Design the toothed ring that turns a truck's drive unit about its upright steering axis. Datum: that axis, and the gearbox's top face.

The gearbox has a spigot of 199.94 mm, 4 mm high, and M8 threads in eight places on a 238 mm circle, the first at 22.5°. Above, 20 mm over the datum, lies the outer ring of a slewing bearing, with a centring recess of 220 mm, 4 mm deep. The same eight screws clamp bearing, ring and gearbox together. The pinion has 22 hardened teeth of module 2.5 and 20°, 20 mm wide from the datum up, on an axis 165 mm away.

Steering torque is 200 N m rated and 450 N m peak, over ±90°, with 0.2 mm of backlash in the pair. The unit is fitted through a 286 mm opening. Damp surroundings; 150 a year.

A centre distance of 165 mm is half of 132 modules of 2.5 mm, so with 22 teeth on the pinion the ring gets 110, a ratio of 5. Its tips then measure 280 mm and pass the 286 mm opening with 3 mm all round.

The peak torque puts 450 / 0.1375 = 3.3 kN on the teeth. Over 20 mm of width that bends them at about 145 MPa, with a form factor of 0.45. C45 takes that, and its teeth can be hardened to match the pinion's.

The ring also centres the drive under its bearing. Its 200 mm bore fits the gearbox, and a spigot of 219.94 mm, 3 mm high, enters the 4 mm recess without touching bottom. Bore and spigot are ground together, so they share one axis. The blank is laser-cut, turned, drilled with eight 9 mm holes, and hobbed. About 11 mm of steel remains between the holes and the tooth roots.

The part in CadQuery (millimetres):

```python
"""Steering gear."""

from math import atan, cos, degrees, pi, radians, sin, sqrt
import cadquery as cq

CLEAR = {3: 3.4, 4: 4.5, 5: 5.5, 6: 6.6, 8: 9, 10: 11, 12: 13.5}
LEAD_IN = 0.5
PILOT_PLAY = 0.06
MODULE = 2.5
RING_TEETH = 110
GEAR_T = 20
RING_BORE = 200
BACKLASH = 0.2
OUTER_PCD = 238
SLEW_BOLTS = 8
SLEW_PILOT = 220
PILOT_H = 3


def polar(r, angle):
    return (r * cos(radians(angle)), r * sin(radians(angle)))


def gear(teeth):
    """Involute teeth of 20 degrees with round roots, with a tooth on +x."""
    pitch_r = MODULE * teeth / 2
    base_r, tip_r, root_r = pitch_r * cos(radians(20)), pitch_r + MODULE, pitch_r - 1.25 * MODULE
    mid_r = (root_r + tip_r) / 2

    def involute(r):
        roll = sqrt((r / base_r) ** 2 - 1)
        return roll - atan(roll)

    def half(r):
        return degrees((pi * MODULE / 2 - BACKLASH / 2) / (2 * pitch_r) + involute(pitch_r) - involute(r))

    step = 360 / teeth
    profile = cq.Workplane("XY").moveTo(*polar(root_r, -half(root_r)))
    for k in range(teeth):
        a = k * step
        if k:
            profile = profile.lineTo(*polar(root_r, a - half(root_r)))
        profile = (
            profile
            .threePointArc(polar(mid_r, a - half(mid_r)), polar(tip_r, a - half(tip_r)))
            .lineTo(*polar(tip_r, a + half(tip_r)))
            .threePointArc(polar(mid_r, a + half(mid_r)), polar(root_r, a + half(root_r)))
        )
    face = cq.Face.makeFromWires(profile.close().val())
    roots = [v for v in face.Vertices() if v.Center().Length < root_r + 0.01]
    return face.fillet2D(0.38 * MODULE, roots)


ring = cq.Workplane(obj=cq.Solid.extrudeLinear(gear(RING_TEETH), cq.Vector(0, 0, GEAR_T)))

pilot = cq.Workplane("XY", origin=(0, 0, GEAR_T)).circle((SLEW_PILOT - PILOT_PLAY) / 2).extrude(PILOT_H)
bore = cq.Workplane("XY").circle(RING_BORE / 2).extrude(GEAR_T + PILOT_H)
ring = ring.union(pilot).cut(bore)

# lead-ins on the pilot and at both mouths of the bore
ring = ring.faces(">Z").edges().chamfer(LEAD_IN)
ring = (
    ring.faces("<Z").edges("%CIRCLE")
    .filter(lambda e: abs(e.radius() - RING_BORE / 2) < 0.01)
    .chamfer(LEAD_IN)
)

bolts = (
    cq.Workplane("XY")
    .polarArray(OUTER_PCD / 2, 22.5, 360, SLEW_BOLTS)
    .circle(CLEAR[8] / 2)
    .extrude(GEAR_T)
)

result = ring.cut(bolts)
```
